A pallet crane on floor rails runs against a fixed stop at the end of each rail. The stop has a foot plate on the floor, 200 mm wide, 300 mm long and 20 mm thick, and an upright face plate, 140 mm wide and 20 mm thick, standing on the foot's front edge with its top 350 mm above the floor. Design the piece that holds the face plate upright from behind.

Measured from the floor and the face plate's front:
- A hydraulic buffer strikes the middle of the face at 285 mm height. It takes 2.5 kJ over 100 mm, so count on 25 kN.
- Four M16 floor anchors stand 65 mm either side of the middle, 90 and 250 mm back. A socket must get on to them.

Dry hall. We need 80 a year.

The buffer's 25 kN acts 265 mm above the foot, which is 6.6 kN·m. A thick face plate alone would bend at its weld, so one upright rib on the centre line turns the push into tension and compression along the foot.

It is laser-cut from 15 mm S355 and welded to both plates. One rib in the middle leaves 57 mm from its side to each anchor's centre, room for a socket.

The shape is a triangle because the moment fades toward the buffer's height. It is 260 mm long at the foot and 25 mm at the top. The highest stress is about 210 mm up, where the rib is 124 mm deep: 25 kN × 75 mm / 38,400 mm³ = 49 MPa, with no help from the face plate.

Both thin ends are cut square, 25 mm wide, so that the welds don't end on a feather edge. The rib stops 20 mm short of the edges of foot and face.

CAD program (OpenSCAD, mm):

```openscad
// End stop rib.

$fn = 96;

END_STOP_L = 300;
END_STOP_H = 350;
END_STOP_T = 20;
BOGIE_T = 15;

rotate([90, 0, 90])
    linear_extrude(height = BOGIE_T, center = true)
        polygon([
            [END_STOP_T, END_STOP_T],
            [END_STOP_L - 20, END_STOP_T],
            [END_STOP_L - 20, 45],
            [END_STOP_T + 25, END_STOP_H - 20],
            [END_STOP_T, END_STOP_H - 20]
        ]);
```
